A gearbox hangs on the wheel shaft it drives, and something must stop it from turning with the wheel. Seen from the side, with the shaft's axis as datum, the gearbox's face has four M12 threads on a 130 mm circle, at 45° to the vertical. Its hollow shaft, 65 mm across, stands 6 mm proud and turns. The frame holds a rubber bush 200 mm behind the axis and 110 mm above it, with its middle 10 mm off the gearbox's face. The bush's steel sleeve is 60.04 mm in diameter and 50 mm long. A plate passes 163 mm above the axis. Peak torque is 1400 N m in either direction. Two a cart, so 200 a year.

The bush lies √(200² + 110²) = 228 mm from the axis, so the arm passes on 1400 / 0.228 = 6.1 kN. One flat plate in line with the bush's middle carries that without twisting: 20 mm thick, it lies against the gearbox and the bush stands out equally on both sides.

The outline is two circles joined by tangents, 85 mm in radius round the bolts and 44 mm round the bush. The eye has 14 mm of steel about the sleeve, 6100 / (2 × 14 × 20) = 11 MPa, and stays 9 mm below the plate above. Strength is no issue; the 20 mm gives the pressed-in bush its seat.

An opening of 81 mm clears the turning shaft by 8 mm all round. The arm is plasma-cut from S355, the bush's seat is bored to 60 H7, 0.01 to 0.04 mm under the sleeve, and the four 13.5 mm holes are drilled in a jig.

The model, in FreeCAD:

```python
"""Torque arm."""

import math
import FreeCAD as App
import Part
from FreeCAD import Vector

REDUCER_PCD = 130
HOLLOW_D = 65
ARM_T = 20
ARM_EYE = (200, 110)
ARM_EYE_R = 44
BUSH_D = 60
CLEAR = {3: 3.4, 4: 4.5, 5: 5.5, 6: 6.6, 8: 9, 10: 11, 12: 13.5, 16: 17.5, 20: 22}


def ring_of(pcd, count, start=45):
    return [(pcd / 2 * math.cos(math.radians(start + 360 * k / count)), pcd / 2 * math.sin(math.radians(start + 360 * k / count))) for k in range(count)]


reach, turn = math.hypot(*ARM_EYE), math.degrees(math.atan2(ARM_EYE[1], ARM_EYE[0]))
big = REDUCER_PCD / 2 + 20
lean = math.acos((big - ARM_EYE_R) / reach)
flanks = [Vector(x + r * math.cos(lean), way * r * math.sin(lean), 0) for way, x, r in ((-1, 0, big), (-1, reach, ARM_EYE_R), (1, reach, ARM_EYE_R), (1, 0, big))]
outline = Part.Wire([
    Part.LineSegment(flanks[0], flanks[1]).toShape(),
    Part.Arc(flanks[1], Vector(reach + ARM_EYE_R, 0, 0), flanks[2]).toShape(),
    Part.LineSegment(flanks[2], flanks[3]).toShape(),
    Part.Arc(flanks[3], Vector(-big, 0, 0), flanks[0]).toShape(),
])
arm = Part.Face(outline).extrude(Vector(0, 0, ARM_T))
arm.rotate(Vector(0, 0, 0), Vector(0, 0, 1), turn)

holes = [
    Part.makeCylinder(HOLLOW_D / 2 + 8, ARM_T + 2, Vector(0, 0, -1)),
    Part.makeCylinder(BUSH_D / 2, ARM_T + 2, Vector(*ARM_EYE, -1)),
]
for x, y in ring_of(REDUCER_PCD, 4):
    holes.append(Part.makeCylinder(CLEAR[12] / 2, ARM_T + 2, Vector(x, y, -1)))

result = arm.cut(holes)
Part.show(result)
```
